- Holds a toy robot's right motor and gears in line. 200,000 a year, greased, indoors.
- Origin: wheel axle; x forward, y up, z outward; the gears run from z 0.2 to 9; mm.
- Axle: 3 across, inner end at z −3, with a 0.3 chamfer. A leaning child loads it here with 136 N. Its end must be reachable while the wheel is pressed on.
- Second gear at (−8.9, 13.3): 3.6 journal, ending at z −7 in a shoulder, up to which an encoder disc's hub is pressed from behind.
- First gear's fixed 2 mm pin at (−23.9, 13.3), inner end at z −3.5.
- Tip radii: 13.35 on the axle, 12.85 second, 10.85 first.
- Motor: shaft at (−23.9, 0.3), front at z −1.5, can 20.1 high, 15.1 wide, 25 long, tolerance 0.3; front boss 6.15. A stop on the robot's floor stands behind the can, at z −26.5.
- Cover: meets the case at z 9.2; its two 2.6 mm screws sit in cups 7.8 across and 2.3 deep, at (7, 17) and (−33.8, −9.3).
- Robot's floor: a screw boss topped at y −12, at x 2.5, z −7.

All four centres must come from one piece, or the meshes drift. So one ABS moulding has every inner bearing along the pull, made by the same core. Walls are 1.5 mm, and the gear room clears the largest gear by about 0.6 mm.

- **Motor:** a 6.25 mm pilot centres its boss. The can varies by 0.3 mm, so the sleeve, 14 mm deep, is up to 0.5 mm loose all round, and four thin ribs crush to grip it: by 0.05 mm each on a nominal can, by 0.2 mm on one 0.3 mm larger. A can 0.3 mm smaller clears each rib by 0.1 mm and isn't gripped; the pilot and the robot's stop behind it then keep it in place, with that play.
- **Axle:** the bore is 3.2 mm and 3 mm long, of which the axle's chamfer leaves 2.7 mm to bear, so 136 N gives 136 / (3 × 2.7) = 17 MPa, under half of ABS's yield of about 40 MPa. It is open at the back, for an anvil behind the axle while the wheel is pressed on.
- **Pin:** a blind 1.97 mm seat holds it by press fit.
- **Second gear:** its bearing runs to z −6.5, leaving the journal's end free.
- **Foot:** its screw slot is open at the end, so it moulds without a slide and lets the case settle sideways.

The model, in FreeCAD:

```python
"""Right gear case."""

import math
import FreeCAD as App
import Part
from FreeCAD import Vector

WALL, THIN, RIB, PLAY, FLOAT = 2.5, 1.5, 1.2, 0.1, 0.2
DRAFT, RIB_DRAFT = 1, 0.5
PILOT_D = 2.15
PILOT_L = 9
CLEAR_D = 2.9
BOSS_D = 5.6
AXLE_Y = 11.5
AXLE_Z = 29
AXLE_D = 3
AXLE_LEVEL = -3
MODULE = 0.5
SMALL = (10, 10, 12)
LARGE = (42, 50, 52)
HUB_D = 5
CENTRES = [MODULE * (small + large) / 2 for small, large in zip(SMALL, LARGE)]
SPREAD = 10 * math.tau / (SMALL[2] + LARGE[2])  # whole pitches, so that a tooth meets a gap
SECOND_AT = (-CENTRES[2] * math.cos(SPREAD), CENTRES[2] * math.sin(SPREAD))
FIRST_AT = (SECOND_AT[0] - CENTRES[1], SECOND_AT[1])
MOTOR_AT = (FIRST_AT[0], FIRST_AT[1] - CENTRES[0])
CASE_X, CASE_H, GEAR_ROOM, CASE_SCREWS = 32, 9.2, 14, [(7, 17), (-33.8, -9.3)]
CUP_D = 7.8
CUP_H = 2.3
PIN_D = 2
PIN_LEVEL = -3.5
PIN_GRIP = 0.03
FOOT_X, FOOT_Y, FOOT_Z = 25, 14, 17
MOTOR_D = 20.1
MOTOR_FLAT = 15.1
MOTOR_BOSS = 6.15
SLEEVE_L, SLEEVE_PLAY, CRUSH = 14, 0.5, 0.05
JOURNAL_D = 3.6
JOURNAL_LEVEL = -7
ROOT = 0.001  # least radius in the corners beside the screw bosses


def narrowing(z0, z1, draft):
    return abs(z1 - z0) * math.tan(math.radians(draft))


def posts(spots, d, z0, z1, draft=RIB_DRAFT):
    """Makes round posts from height z0 to z1, narrowing by the draft."""
    height = abs(z1 - z0)
    way = Vector(0, 0, 1 if z1 > z0 else -1)
    if draft == 0:
        return [Part.makeCylinder(d / 2, height, Vector(x, y, z0), way) for x, y in spots]
    end = d / 2 - narrowing(z0, z1, draft)
    return [Part.makeCone(d / 2, end, height, Vector(x, y, z0), way) for x, y in spots]


def bores(spots, d, z0, z1, draft=0):
    return posts(spots, d, z0, z1, draft)


def lobe(at, heading, half, turn):
    """Lists the arcs of a screw boss and of the two corners beside it."""
    r = BOSS_D / 2
    before, after = (
        (at[0] + r * math.cos(angle), at[1] + r * math.sin(angle))
        for angle in (heading - half, heading + half)
    )
    return [
        (before, 0, heading - turn, heading - half),
        (at, r, heading - half, heading + half),
        (after, 0, heading + half, heading + turn),
    ]


def case_outline(reach, bosses=False):
    """Lists the arcs of the outline: centre, radius, and outward direction at start and end."""
    rear = FIRST_AT[0] + MODULE * (LARGE[2] - LARGE[0]) / 2
    flank = math.pi / 2 - SPREAD
    front_boss, rear_boss = [], []
    rear_arc = [((rear, 0), reach, math.pi, 1.5 * math.pi)]
    if bosses:
        r = BOSS_D / 2
        x, y = CASE_SCREWS[0]
        half = math.acos((reach - x * math.cos(flank) - y * math.sin(flank)) / r)
        front_boss = lobe((x, y), flank, half, 0)

        x, y = CASE_SCREWS[1]
        away = math.hypot(x - rear, y)
        heading = math.atan2(y, x - rear) + math.tau
        half = math.acos((reach**2 - away**2 - r**2) / (2 * away * r))
        turn = math.asin(r * math.sin(half) / reach)
        rear_boss = lobe((x, y), heading, half, turn)
        rear_arc = [
            ((rear, 0), reach, math.pi, heading - turn),
            *rear_boss,
            ((rear, 0), reach, heading + turn, 1.5 * math.pi),
        ]
    return [
        ((0, 0), reach, -math.pi / 2, flank),
        *front_boss,
        (SECOND_AT, reach, flank, math.pi / 2),
        ((rear, FIRST_AT[1]), reach, math.pi / 2, math.pi),
        *rear_arc,
    ]


def section(arcs, inset, z):
    """Joins the arcs, moved inwards by the inset, with straight lines."""
    edges, first, last = [], None, None
    for (x, y), radius, start, end in arcs:
        points = [
            Vector(x + (radius - inset) * math.cos(angle), y + (radius - inset) * math.sin(angle), z)
            for angle in (start, (start + end) / 2, end)
        ]
        if last is None:
            first = points[0]
        elif not last.isEqual(points[0], 1e-6):
            edges.append(Part.LineSegment(last, points[0]).toShape())
        edges.append(Part.Arc(*points).toShape())
        last = points[2]
    edges.append(Part.LineSegment(last, first).toShape())
    return Part.Wire(edges)


def case_prism(reach, z0, z1, bosses=False):
    arcs = case_outline(reach, bosses)
    top = section(arcs, ROOT if bosses else 0, z0)
    bottom = section(arcs, narrowing(z0, z1, DRAFT), z1)
    return Part.makeLoft([top, bottom], True, True)


def motor_prism(grow, z0, z1):
    x, y = MOTOR_AT[0], MOTOR_AT[1] - MOTOR_D
    w0 = MOTOR_FLAT / 2 + grow
    w1 = w0 - narrowing(z0, z1, DRAFT)
    flats = Part.makePolygon([
        Vector(x - w0, y, z0),
        Vector(x + w0, y, z0),
        Vector(x + w1, y, z1),
        Vector(x - w1, y, z1),
        Vector(x - w0, y, z0),
    ])
    slab = Part.Face(flats).extrude(Vector(0, 2 * MOTOR_D, 0))
    return slab.common(posts([MOTOR_AT], MOTOR_D + 2 * grow, z0, z1, DRAFT)[0])


def rectangle(at, length, width, z):
    x, y = at
    return Part.makePolygon([
        Vector(x - length / 2, y - width / 2, z),
        Vector(x + length / 2, y - width / 2, z),
        Vector(x + length / 2, y + width / 2, z),
        Vector(x - length / 2, y + width / 2, z),
        Vector(x - length / 2, y - width / 2, z),
    ])


def make_right_case():
    mouth, pilot_end = -THIN - SLEEVE_L, CASE_H - CUP_H - PILOT_L - FLOAT
    outside = case_prism(GEAR_ROOM + THIN, CASE_H, -THIN, bosses=True)
    inside = case_prism(GEAR_ROOM, CASE_H, 0).cut(posts(CASE_SCREWS, BOSS_D, CASE_H, 0, -DRAFT))
    case = outside.cut(inside)

    # Motor sleeve for cans up to 20.4 x 15.4, with four pointed crush ribs and a pilot for the bearing boss
    grip_x, grip_y = (size / 2 + RIB / 2 - CRUSH for size in (MOTOR_FLAT, MOTOR_D))
    grips = [
        (MOTOR_AT[0] + x, MOTOR_AT[1] + y)
        for x, y in ((grip_x, 0), (0, grip_y), (-grip_x, 0), (0, -grip_y))
    ]
    case = case.fuse(motor_prism(SLEEVE_PLAY + THIN, -THIN, mouth))
    case = case.fuse(posts([FIRST_AT], HUB_D, -THIN, PIN_LEVEL - RIB))
    case = case.fuse(posts(CASE_SCREWS, HUB_D, -THIN, pilot_end - RIB))
    case = case.cut(motor_prism(SLEEVE_PLAY, mouth, -THIN))
    case = case.fuse(posts(grips, RIB, -THIN, mouth + 2, draft=0))
    case = case.fuse(posts(grips, RIB, mouth + 2, mouth + 0.5, draft=20))
    case = case.cut(bores([MOTOR_AT], MOTOR_BOSS + PLAY, 0, -THIN))

    # Seat of the first gear's pin; the axle's bore is open for an anvil while the wheel is pressed on
    case = case.cut(bores([FIRST_AT], PIN_D - PIN_GRIP, 0, PIN_LEVEL))
    for at, d, level in (((0, 0), AXLE_D, AXLE_LEVEL), (SECOND_AT, JOURNAL_D, JOURNAL_LEVEL + 0.5)):
        case = case.fuse(posts([at], d + 2 * THIN, -THIN, level))
        case = case.cut(bores([at], d + 2 * PLAY, 0, level, RIB_DRAFT))

    # Slotted foot
    foot = (FOOT_Y - AXLE_Y, FOOT_Z - AXLE_Z + WALL / 2)
    foot_end = FOOT_X - CASE_X - 3
    inset = narrowing(-THIN, foot_end, RIB_DRAFT)
    plate = Part.makeLoft(
        [
            rectangle(foot, 8, WALL, -THIN),
            rectangle(foot, 8 - 2 * inset, WALL - 2 * inset, foot_end),
        ],
        True,
        True,
    )
    x, y, z, r = foot[0], foot[1] - WALL, FOOT_X - CASE_X - 2, CLEAR_D / 2
    left, right = Vector(x - r, y, z + 2), Vector(x + r, y, z + 2)
    sides = Part.makePolygon([right, Vector(x + r, y, z - 2), Vector(x - r, y, z - 2), left])
    arch = Part.Arc(left, Vector(x, y, z + 2 + r), right).toShape()
    slot = Part.Face(Part.Wire(sides.Edges + [arch])).extrude(Vector(0, 2 * WALL, 0))

    case = case.fuse(plate).cut(slot)
    case = case.cut(bores(CASE_SCREWS, CUP_D + 2 * PLAY, CASE_H, CASE_H - CUP_H))
    case = case.cut(bores(CASE_SCREWS, PILOT_D, CASE_H - CUP_H, pilot_end, RIB_DRAFT))
    return case.removeSplitter()


result = make_right_case()
Part.show(result)
```
